A rover's camera mast stands in a foot on the floor and is steadied by the frame's top rail. This part ties mast and rail together.
- Datum: mast axis, z = 0 at the rail's middle height.
- Mast: aluminium tube, 30 outside, with a cross hole for an M5 bolt along x at z = 24. It is lowered in from above.
- Rail: 20 mm square tube, its near face at y = 20; two M5 bolts go through it at x = ±27, in sleeves that keep them from squashing it, with 1.5 of sheet behind it.
- The foot holds the mast 180 below the rail.
- Load: 50 N sideways at the mast's top, 620 above the rail.
- Outdoor use; one a year.

The knock at the top reaches this part as 50 × (620 + 180)/180 = 220 N, which is light work for nylon. PA12 powder printing makes ring and foot in one piece.

A ring 46 across surrounds the mast with 0.2 of play and a chamfered mouth, so the tube drops in. It is 52 high, from 17 below the rail's middle to 35 above, and steadies the tube over that length. Its back is cut flat to lie on the rail, which leaves 4.9 of wall there.

The foot is 68 wide and carries the two rail bolts. Their heads sit 22 from the rail; with 20 of rail, the sheet and a lock nut, a 50 mm bolt just serves.

The cross bolt sits above the foot, where a tool can reach it. Its seats are 43 apart, so it takes the same 50 mm length. It keeps the mast from turning or lifting.

The part in CadQuery (millimetres):

```python
"""Mast clamp."""

import cadquery as cq

CLEAR = {2: 2.4, 2.5: 2.9, 3: 3.4, 4: 4.5, 5: 5.5, 6: 6.6, 8: 9}
LEAD_IN = 0.4
SLIP = 0.2
BOX_L = 590
BOX_H = 230
BOX_Z = 255
BOX_MID = BOX_Z + BOX_H / 2
RAIL = 20
RAIL_Z = (BOX_H - RAIL) / 2
MAST = 30
MAST_Y = 255
MAST_CLAMP_Z = (458, 510)
MAST_BOLTS_X = 27
MAST_PIN_Z = 499
BOLT_SEAT = 21.5


def cross_bolt(z, d):
    """Hole and seats for an M5 bolt along x, across a tube that lies along z."""
    hole = cq.Workplane("YZ", origin=(0, 0, z)).circle(d / 2).extrude(BOLT_SEAT, both=True)
    head = cq.Workplane("YZ", origin=(BOLT_SEAT, 0, z)).circle(10 / 2).extrude(2 * BOLT_SEAT)
    nut = cq.Workplane("YZ", origin=(-BOLT_SEAT, 0, z)).circle(12.5 / 2).extrude(-2 * BOLT_SEAT)
    return hole.union(head).union(nut)


MAST_CLAMP_SEAT = -2


def make_mast_clamp():
    """Heights count from the top rail's middle."""
    low, high = (z - BOX_MID - RAIL_Z for z in MAST_CLAMP_Z)
    back = BOX_L / 2 - RAIL - MAST_Y

    barrel = (
        cq.Workplane("XY", origin=(0, 0, low))
        .circle(BOLT_SEAT + 1.5)
        .extrude(high - low)
        .cut(
            cq.Workplane("XY", origin=(0, back, low))
            .box(2 * BOLT_SEAT + 4, 5, high - low, centered=(True, False, False))
        )
    )
    clamp = (
        cq.Workplane("XY", origin=(0, MAST_CLAMP_SEAT, low))
        .box(
            2 * MAST_BOLTS_X + 14,
            back - MAST_CLAMP_SEAT,
            RAIL / 2 - low,
            centered=(True, False, False),
        )
        .union(barrel)
        .cut(
            cq.Workplane("XY", origin=(0, 0, low))
            .circle((MAST + SLIP) / 2)
            .extrude(high - low)
        )
        .faces(">Z")
        .edges(cq.selectors.RadiusNthSelector(0))
        .chamfer(LEAD_IN)
    )
    clamp = clamp.cut(cross_bolt(MAST_PIN_Z - BOX_MID - RAIL_Z, CLEAR[5]))

    seats = cq.Workplane("XZ", origin=(0, MAST_CLAMP_SEAT, 0)).pushPoints(
        [(-MAST_BOLTS_X, 0), (MAST_BOLTS_X, 0)]
    )
    return (
        clamp
        .cut(seats.circle(CLEAR[5] / 2).extrude(MAST_CLAMP_SEAT - back, combine=False))
        .cut(
            cq.Workplane("XZ", origin=(0, MAST_CLAMP_SEAT, 0))
            .pushPoints([(-MAST_BOLTS_X, 0), (MAST_BOLTS_X, 0)])
            .circle(10 / 2)
            .extrude(back + MAST_CLAMP_SEAT)
        )
    )


result = make_mast_clamp()
```
